Design a support for the screw that tensions a belt in a robot's elbow. It stands on a machined aluminium face with one M5 thread, which is the datum. x points at the motor plate, y away from the belt, z off the face.

The motor plate's edge is at x = 8.7, between z 45 and 49.8. It has to be pushed in +x at y = −9 by an M4 set screw, with up to 400 N, until the plate's own screws are locked. The belt passes at y = −16, and a housing wall stands at y = 8.5. The set screw is turned from the −x side with a key. Dry, some oil mist. One per robot, 400 robots a year.

The push acts 47.4 mm above the face, at mid-thickness of the plate, so tipping decides the size: 400 × 47.4 = 19 N m.

I saw a block from 12 × 20 mm flat bar, 52 mm long, in S235. One M5 screw runs down its whole length through a 5.5 mm hole. With 6 mm from the screw to the tipping edge it needs 19,000/6 = 3.2 kN, about half of an M5's preload. A bent bracket would need a second screw, and there is no thread for it.

The hole is off centre. The block reaches 14 mm toward the belt, to put the M4 thread at y = −9, and 6 mm toward the wall. That leaves 2 mm to the belt and 2.5 mm to the wall. The M4 thread goes right through the 12 mm. Both holes are drilled in a jig, and the block is zinc-plated.

The part in CadQuery (millimetres):

```python
"""J4 tension block."""

import cadquery as cq

PLATE_T = 4.76
J4_POST_L = 45
J4_BLOCK, J4_BLOCK_Y = (12, 20, J4_POST_L + 7), -4  # it stands on the J4 flange, beside the motor plate
J4_BLOCK_HOLE = 5.5  # block screw, M5 clearance
J4_BLOCK_SCREW = 4  # adjusting screw, M4 thread

block = (
    cq.Workplane("XY")
    .center(0, J4_BLOCK_Y)
    .box(*J4_BLOCK, centered=(True, True, False))
    .faces(">Z")
    .workplane(origin=(0, 0, 0))
    .hole(J4_BLOCK_HOLE)
    .faces("<X")
    .workplane(origin=(0, -9, J4_POST_L + PLATE_T / 2))
    .hole(J4_BLOCK_SCREW)
)

result = block
```
